On a model locomotive this red part ties the rear ends of both slide bars to the frame and shows as the valve gear's support. x is measured from the third axle, z from the flange bottoms, y from the centre.

- Frame top: z = 8 ahead of x = -13.6, z = 9.5 behind. Pegs of 1.1 mm at (x, y) = (-20, 0) and (-11, -1.9), 0.8 mm high.
- It fits between the cylinder block at x = -24.1 and trim at x = -4.25. A fork of the block, 4 mm wide, reaches back to x = -21.7.
- A weight clamps it at z = 9 near x = -22; the body's floor is at z = 10.3, but at z = 9 ahead of x = -13.9, where it is open between y = ±3.8.
- It carries the rear ends of the smokebox saddle, two posts up to z = 11.3. The body leaves room for them at x = -22.7 to -21.5, y = ±(4.8 to 5.8).
- Slide bar tabs, 1 x 0.3 mm, enter from below at x = -12.4, y = ±(7.8 to 8.1).
- Clear the wheels at x = -19.5, 9 mm across the flanges at y = 3.4 to 4.6 and 7.9 mm from there to y = 6.2, and a gear 8.1 mm across at (-4.88, 8.25), y = -0.8 to 2.
- Clear the valve gear's link on each side: it swings on a pivot at (x, z) = (-9.85, 9), y = ±(7.6 to 9), and reaches up to z = 10.1. The rod at its foot, y = ±(8.9 to 9.8) with its rivet, rises to z = 7.25.

10,000 a year.

The tabs must be pressed in and stay gripped, so the bracket is acetal, which is springy and hardly swells with damp. It is moulded in red, with slides for the side detail.

The part follows the frame's step: a low front plate up to z = 9, a 0.9 mm upright, and a deck 0.8 mm thick under the body's floor. Two 1.2 mm holes drop over the pegs and set its position. The clamp at the front does the holding, so it needs no screw of its own.

Each tab's slot is 0.97 mm long for a 1 mm tab, a light press that also lines up the slide bar. The front plate is cut away round the fork and over the first wheels, and the deck has a window for the gear.

Outside, from y = 9 to 9.8, an open frame forms the visible link bearer with a dummy reversing arm.

The part in FreeCAD (millimetres):

```python
"""Valve gear bracket."""

import FreeCAD as App
import Part
from FreeCAD import Vector

SIDES = (-1, 1)  # the right-hand side, +y, repeats the left
PRESS = 0.03  # the slide bar's tab is so much longer than the slot that it is pressed into
GAP = 0.05  # between pieces that lie side by side
AXLE_PITCH = 9.75
AXLES = [i * AXLE_PITCH for i in range(-2, 3)]
SHEET = 0.3
BAR_Y = 7.8
TAB_X, TAB_W = -12.4, 1  # the slide bar's upright ends in a tab that is pressed into the bracket
GEAR_SLOT = (-1, 2.22)
NOSE_Z = 8
DECK_Z = 9.5
PEG_HOLE = 1.2
BRACKET_PEGS = [(-20, 0, NOSE_Z), (-11, -1.9, DECK_Z)]
CYLINDER_X = (-29.6, -24.1)
FORK_X, FORK_Y = -21.7, 2  # the cylinder block reaches under the ballast with a fork
BOARD_Z, FLOOR_Z = 9, 10.3  # undersides of the front running board and of the tanks
SADDLE_X, SADDLE_Y = (-22.6, -21.6), (4.9, 5.7)
TRIM_Y, BRACKET_X = (9, 9.8), (-13.7, -4.3)


def span(size):
    return sorted(size) if isinstance(size, (tuple, list)) else (-size, size)


def block(x, y, z):
    """A block between two values on each axis (one value: so far each way)."""
    (x0, x1), (y0, y1), (z0, z1) = span(x), span(y), span(z)
    return Part.makeBox(x1 - x0, y1 - y0, z1 - z0, Vector(x0, y0, z0))


def across(outline, y):
    """A side outline, extruded between two values of y."""
    y0, y1 = span(y)
    points = [Vector(x, y0, z) for x, z in outline]
    return Part.Face(Part.makePolygon(points + points[:1])).extrude(Vector(0, y1 - y0, 0))


front, rear = BRACKET_X
nose, socket = CYLINDER_X[1], (TAB_W - PRESS) / 2
bracket = (
    block((nose, front), 7.1, (NOSE_Z + 0.25, BOARD_Z))
    .fuse(block((nose, front), 3.2, (NOSE_Z, BOARD_Z)))
    .cut(block((nose, FORK_X + 0.1), FORK_Y + GAP, (NOSE_Z, BOARD_Z)))
    .fuse(block((front - 0.9, front), 3.2, (NOSE_Z, FLOOR_Z)))
    .fuse(block((front, rear), TRIM_Y[1], (DECK_Z, FLOOR_Z)))
    .cut(block((-9.4, rear), (GEAR_SLOT[0] - 0.1, GEAR_SLOT[1] + 0.1), (DECK_Z, FLOOR_Z)))
)
link_bearer = [
    (front, 9.6), (front, 7.1), (-11, 7.1), (-10, 7.45), (rear, 7.45), (rear, 9.6), (rear - 0.7, 9.6), (rear - 0.7, 8.6), (rear - 1, 8.3), (-5.7, 8.3),
    (-5.7, 8.9), (-6, 9.8), (-6.6, 9.8), (-6.5, 8.9), (-7.4, 8.3), (-9.4, 8.3), (-9.4, 9.1), (-9.85, 9.4), (-10.3, 9.1), (-10.3, 8.3),
    (front + 1, 8.3), (front + 0.7, 8.6), (front + 0.7, 9.6),
]
for side in SIDES:
    bracket = (
        bracket
        .cut(block((AXLES[0] - 2, AXLES[0] + 3.3), (side * 3.2, side * 6.25), (NOSE_Z, BOARD_Z)))
        .cut(block((AXLES[0] - 3.3, AXLES[0]), (side * 3.2, side * (SADDLE_Y[0] - 0.2)), (NOSE_Z, BOARD_Z)))  # room for the first wheels
        .fuse(block(SADDLE_X, [side * y for y in SADDLE_Y], (BOARD_Z, 11.3)))  # end of the smokebox saddle
        .cut(block((TAB_X + 1.3, rear - 0.8), (side * 7.2, side * 10), (DECK_Z, FLOOR_Z)))
        .cut(block((TAB_X - socket, TAB_X + socket), (side * BAR_Y, side * (BAR_Y + SHEET)), (DECK_Z, FLOOR_Z)))  # grips the slide bar's tab
        .fuse(across(link_bearer, [side * y for y in TRIM_Y]))  # link bearer with the reversing arm
    )
for peg in BRACKET_PEGS:
    bracket = bracket.cut(Part.makeCylinder(PEG_HOLE / 2, 1, Vector(*peg)))

result = bracket.removeSplitter()
Part.show(result)
```
